Your part sets the liquid level in an open channel and sends everything on to the outlet. Heights are from the floor, distances from the axis of a turning sieve upstream.

The sieve sweeps a 40 mm radius and stands from 5.5 to 65.5 high. It should be mostly wet, but the liquid must not top it while it is clean. Seen from the outlet, looking upstream, the channel walls are 45 mm to the left and 41.5 mm to the right of the axis. The end plate is 110 mm downstream; its 40 mm outlet bore is centred on the axis line at height 19.5.

Flow is 15 l/min of water with glycerol, carrying 8 and 2.5 mm polystyrene spheres of nearly the same density. None may be left behind. There is no load beyond the liquid. The part is bonded in from above. 20 needed yearly.

The whole flow goes over one crest from wall to wall, 86 mm wide with 0.25 mm a side for bonding. That is 29 cm³/s per centimetre, or (29² / 981)^(1/3) = 0.95 cm deep at the crest, so an 8 mm sphere floats over. With the crest at 42 mm, the level upstream is about 57 mm, which is 8.5 mm under the sieve's top.

A square step would hold spheres at its foot. A ramp of 34 mm radius starts at the edge of the sieve's sweep, 0.8 mm high, and turns the flow upward. Bare, that 0.8 mm edge is a small step, where a 2.5 mm sphere can lodge. So when the part is bonded in, a bead of adhesive is laid along the edge from wall to wall, and smoothed to slope to the floor over about 3 mm. It reaches in under the sieve, which clears it by 4.7 mm. The bead goes on up both sides to the crest and fills the gaps at the walls, so that nothing goes round the crest.

Behind the 4 mm wall is a pool 32 mm long, four coarse spheres. Its benches fall from 24 mm at the walls to about 10 mm, where they run into a trough cut to the outlet's bore.

Resin printing gives ramp and benches in one piece. It prints on its flat underside, without supports.

The part in build123d (millimetres):

```python
"""Weir. The origin is on the floor at the upstream face of its wall, 74 mm downstream of the sieve's axis; the outlet lies towards -Y, and Z is up."""

from build123d import *

PRINT_GAP = 0.25  # a side, round a printed piece where it is bonded in
COARSE_D = 8
SPAN = 80
CHIP_L = 220
LEFT_WALL_X = -45
RIGHT_WALL_X = 41.5  # upright
PIPE_BORE_D = 5 * COARSE_D  # too wide for spheres to arch across
PORT_H = PIPE_BORE_D / 2 - 0.5  # the bore reaches under the floor, so there is no sill and the channel drains at both ends
WEIR_H, WEIR_T, CREST_R = 42, 4, 1.5
WEIR_SIDES = (LEFT_WALL_X + PRINT_GAP, RIGHT_WALL_X - PRINT_GAP)
POOL_L = 4 * COARSE_D  # between the weir and the end plate
WEIR_L = WEIR_T + POOL_L
RAMP_R, RAMP_TIP = CHIP_L / 2 - WEIR_L - SPAN / 2, 0.8  # rises from the edge of the vane's sweep, and leaves no dead corner once adhesive slopes its tip to the floor
CHUTE_W, CHUTE_H, BENCH_H = 14, 4, 24  # in the pool, two benches slope from the walls to a chute in line with the outlet

left, right = WEIR_SIDES
with BuildPart() as weir:
    # Ramp, wall and rounded crest
    with BuildSketch(Plane.YZ.offset(left)) as side_view:
        with BuildLine():
            Polyline((0, RAMP_TIP + RAMP_R), (0, WEIR_H), (-WEIR_T, WEIR_H), (-WEIR_T, 0), (RAMP_R, 0), (RAMP_R, RAMP_TIP))
            RadiusArc((RAMP_R, RAMP_TIP), (0, RAMP_TIP + RAMP_R), RAMP_R)
        make_face()
        fillet(side_view.vertices().group_by(Axis.Y)[-1], CREST_R)
    extrude(amount=right - left)
    # Benches, which stop on the end plate and follow the outlet's bore
    with BuildSketch(Plane.XZ.offset(WEIR_T)):
        for x, side in ((left, -1), (right, 1)):
            corners = [(side * CHUTE_W / 2, 0), (x, 0), (x, BENCH_H), (side * CHUTE_W / 2, CHUTE_H)]
            Polygon(*corners[::side], align=None)
        with Locations((0, PORT_H)):
            Circle(PIPE_BORE_D / 2, mode=Mode.SUBTRACT)
    extrude(amount=POOL_L)

result = weir.part
```
